This part closes a tub that holds an engraver's X drive, and hangs it from the Y slide. Datum: centre of its underside, front at -y.

- Tub: rim 139 x 35; 2.9 mm screws at (±66.4, ±14.3); 2.4 mm dowels at (±70, -9.3).
- Y slide: a 2 mm plate, underside at 30, screwed from above at x ±20, y -8 and 10. It has tight 6.6 mm sockets, 2.5 deep, at the two front places: a round one at x -20, and at x 20 a slot 0.8 mm longer along x. A fixed deck at height 10 to 12 has 10 mm slots along y at x ±20.
- Two 5 mm rods, y ±10, 6 below, ends at x ±62: hold them down through 1.5 mm rubber pads at x ±60.3, and limit end float.
- Home switch, 5.8 high, hung at (-63.6, ±3.25), pins upward.
- Motor plug from above at x 60.7.
- Three-wire ribbon, on edge, fixed at (4, -12.4), height 6.4.

The drive may push the laser, whose lowest edge is 57 below, against an obstacle with 9 N. Stay within 18 mm of the centre line at the rear.

Cover, hanger and rod clamp can be one moulding, because all three jobs face the same plate. It is flame-retardant ABS, 147 x 35 x 2 mm.

Four posts rise 30 mm through the deck's slots. They start at 7.1 mm in diameter, which leaves about 1.4 mm each side in the slot. A 4.5 mm core from below meets the screw's pilot hole from above, so there is no thick plastic to sink. With 9 N acting 57 + 30 = 87 mm below the Y slide, the two rows of posts, 18 mm apart, see about 9 x 87 / 18 = 44 N each.

Two ribs 6 mm high stiffen the plate and end 2 mm under the deck. One dowel hole is round and the other slotted, so the tub is aligned without the dowels fighting.

Cored feet press the pads onto the rods, and sloping stops leave about 0.6 mm beyond each rod's end. Small bosses take the switch, an open notch frees its pins, and an 11 mm square hole passes the motor's plug. Two round-ended cheeks pinch the ribbon.

The part in CadQuery (millimetres):

```python
"""Bridge top."""

from math import radians, tan
import cadquery as cq

WALL = 2
RIB = 1.4
DRAFT = 0.5  # degrees, on the deep moulded faces
PILOT_D = 2.3
PILOT_DEPTH = 8.2
CLEAR_D = 3.3
FIELD, BEAM_X = 80, 8
OVERTRAVEL = (3, 1)
X_FIELD = (-BEAM_X - FIELD / 2, -BEAM_X + FIELD / 2)
X_STOPS = (X_FIELD[0] - OVERTRAVEL[0], X_FIELD[1] + OVERTRAVEL[1])
ROD_D = 5
X_ROD_L = 124
ROD_END_PLAY = 0.5
X_GUIDE_L = 32
GUIDE_R = 5
X_SPAN = FIELD + sum(OVERTRAVEL) + X_GUIDE_L  # between the rod seats, which are the hard stops
SEAT_T = 1.8
ROD_PAD_W = 4
ROD_PAD_T = 1.5
ROD_PAD_SQUEEZE = 0.35
ROD_PAD_OUT, ROD_PAD_BACK = 2.3, ROD_D / 2 + ROD_PAD_T - ROD_PAD_SQUEEZE  # beyond the seat's face, and above the rod's axis
MOTOR_PLUG = (-17, 7.4)
NUT_START = 2  # where the nut pocket begins at the hard stop by the motor
SWITCH = (6.5, 12.8, 5.8)
SWITCH_HOLES = 6.5
SWITCH_HOLE_X = -5
SWITCH_PIN_X = -7.9
SWITCH_BOSS_D = 4.4
SWITCH_PILOT_D = 1.6
SWITCH_GAP = 1.9  # from its face to the slide at the hard stop; it trips at 3.5 +- 1.2, always between the field's end and the stop
BRIDGE_Y = 35
BRIDGE_Z = 112
TUB_W, TUB_H = 35, 37
EARS = [(x, y) for x in (-66.4, 66.4) for y in (-14.3, 14.3)]
DOWELS = [(x, -9.3) for x in (-70, 70)]
DOWEL_D = 2.4
DOWEL_PLAY = 0.14
X_ROD_Y, X_ROD_Z = 10, 31
TOP_L, TOP_RIB_Y, TOP_RIB_H, SWITCH_BOSS_H, PLUG_HOLE = 147, (-11, 10), 6, 2.5, 11
POST_X, POST_Y, POST_D = 20, (-8, 10), 7.1
TOP_Z = BRIDGE_Z + TUB_H
X_POCKET, STRIKER_X = 0.7, -13.7  # on the carriage, from the beam: where the nut pocket begins, and the face that works the home switch
X_MOTOR_X = BEAM_X + X_STOPS[1] + X_POCKET + NUT_START
X_SWITCH_X = BEAM_X + X_STOPS[0] + STRIKER_X - SWITCH_GAP
DECK_Z = 159
Y_ROD_Z = 17
SLIDER_Z = DECK_Z + Y_ROD_Z + GUIDE_R  # its top face
POST_H = SLIDER_Z - WALL - TOP_Z
SOCKET_SLOT = 0.8
WIRE = 1.1
GRIP_L, GRIP_T, GRIP_PINCH, GRIP_OVER = 4, 2, 0.12, 0.6  # cheeks that squeeze each ribbon so much, and reach so far above it
RIBBONS = (3, 2, 2, 2)  # wires for the laser, the X motor's two phases and X home; fine-stranded silicone ribbons that roll on edge
RIBBON_H = max(RIBBONS) * WIRE
X_LOOP_Y = 22.6
X_LOOP_Z = 155.4
TOP_GRIP_X = 4
LEAN = tan(radians(DRAFT))


def rounds(points, z, d, height):
    """Round bosses or holes that are d across at level z."""
    way = cq.Vector(0, 0, 1 if height > 0 else -1)
    cone = cq.Solid.makeCone(d / 2, d / 2 - abs(height) * LEAN, abs(height), cq.Vector(0, 0, 0), way)
    return (
        cq.Workplane("XY", origin=(0, 0, z))
        .pushPoints(points)
        .eachpoint(lambda loc: cone.moved(loc), useLocalCoordinates=True)
    )


def pilots(points, z, depth, d=PILOT_D):
    """Cored holes for tapping screws, d across at half their depth."""
    return rounds(points, z, d + abs(depth) * LEAN, depth)


def block(xs, ys, z, height, draft=DRAFT, r=0):
    """A rib, pad or pocket that spans xs and ys at level z."""
    outline = cq.Sketch().rect(abs(xs[1] - xs[0]), abs(ys[1] - ys[0]))
    if r:
        outline = outline.vertices().fillet(r).reset()
    plane = cq.Plane((sum(xs) / 2, sum(ys) / 2, z), (1, 0, 0), (0, 0, 1 if height > 0 else -1))
    return cq.Workplane(plane).placeSketch(outline).extrude(abs(height), taper=draft)


def span(middle, width):
    return middle - width / 2, middle + width / 2


def grip(place, ribbons, z, seat):
    """Two round-ended cheeks on level z, for ribbons that run on edge along x; a web carries them at level seat."""
    gap = ribbons * (WIRE - GRIP_PINCH) - 2 * (abs(seat - z) + RIBBON_H / 2) * LEAN
    level = cq.Workplane("XY", origin=(*place, z))
    cheeks = (
        level.rarray(1, gap + GRIP_T, 1, 2)
        .slot2D(GRIP_L, GRIP_T)
        .extrude(seat - z + RIBBON_H + GRIP_OVER, taper=DRAFT)
    )
    web = (
        cq.Workplane("XY", origin=(*place, z))
        .rect(max(RIB, GRIP_L - gap), gap + GRIP_T)
        .extrude(seat - z, taper=DRAFT)
    )
    return cheeks.union(web)


POSTS = [(x, y) for x in (-POST_X, POST_X) for y in POST_Y]
X_SWITCH_SCREWS = [(X_SWITCH_X + SWITCH_HOLE_X, y) for y in span(0, SWITCH_HOLES)]
X_ROD_PADS = [(x, y) for x in span(0, X_SPAN + 2 * ROD_PAD_OUT) for y in (-X_ROD_Y, X_ROD_Y)]

top = block(span(0, TOP_L), span(0, TUB_W), 0, WALL, 1, r=3)
for y in TOP_RIB_Y:
    top = top.union(block(span(0, X_SPAN), span(y, RIB), WALL, TOP_RIB_H))

# Tall bosses on a floor: a pilot hole from above meets a wider core from below
top = (
    top.union(rounds(POSTS, WALL, POST_D, POST_H - WALL))
    .cut(pilots(POSTS, POST_H, -PILOT_DEPTH))
    .cut(rounds(POSTS, 0, POST_D - 2.6, POST_H - PILOT_DEPTH))
)

dowel_hole_d = DOWEL_D + DOWEL_PLAY
top = (
    top.cut(cq.Workplane("XY").pushPoints(EARS).circle(CLEAR_D / 2).extrude(WALL))
    .cut(cq.Workplane("XY").pushPoints(DOWELS[:1]).circle(dowel_hole_d / 2).extrude(WALL))
    .cut(cq.Workplane("XY").pushPoints(DOWELS[1:]).slot2D(SOCKET_SLOT + dowel_hole_d, dowel_hole_d).extrude(WALL))
)

# Over each rod's end: a cored foot for its pad, and a sloping stop
foot, drop, stop = ROD_PAD_W + 0.4, X_ROD_Z + ROD_PAD_BACK - TUB_H, X_ROD_L / 2 + ROD_END_PLAY
for x, y in X_ROD_PADS:
    end, side = (1 if v > 0 else -1 for v in (x, y))
    top = top.union(block((x - end * foot / 2, end * (stop + RIB / 2)), span(y, foot), 0, drop))
    top = top.union(
        block((end * stop, end * (stop + SEAT_T)), (y - side * 2.8, y + side * 0.3), 0, X_ROD_Z - 1 - TUB_H, 2)
    )
top = top.cut(cq.Workplane("XY").pushPoints(X_ROD_PADS).circle((foot - WALL) / 2).extrude(WALL))

top = top.union(rounds(X_SWITCH_SCREWS, WALL, SWITCH_BOSS_D, SWITCH_BOSS_H)).cut(
    pilots(X_SWITCH_SCREWS, 0, WALL + SWITCH_BOSS_H, SWITCH_PILOT_D)
)

# An open notch for the switch's pins and lead, a hole that the motor lead's plug passes, and the fixed end of the laser's loop
top = (
    top.cut(block((-TOP_L, X_SWITCH_X + SWITCH_PIN_X + 0.6), span(0, SWITCH[1]), 0, WALL, 0, r=0.5))
    .cut(block(span(X_MOTOR_X - MOTOR_PLUG[0], PLUG_HOLE), span(0, PLUG_HOLE), 0, WALL, 0, r=1))
    .union(grip((TOP_GRIP_X, X_LOOP_Y - BRIDGE_Y), 1, WALL, X_LOOP_Z - RIBBON_H / 2 - TOP_Z))
)

result = top
```
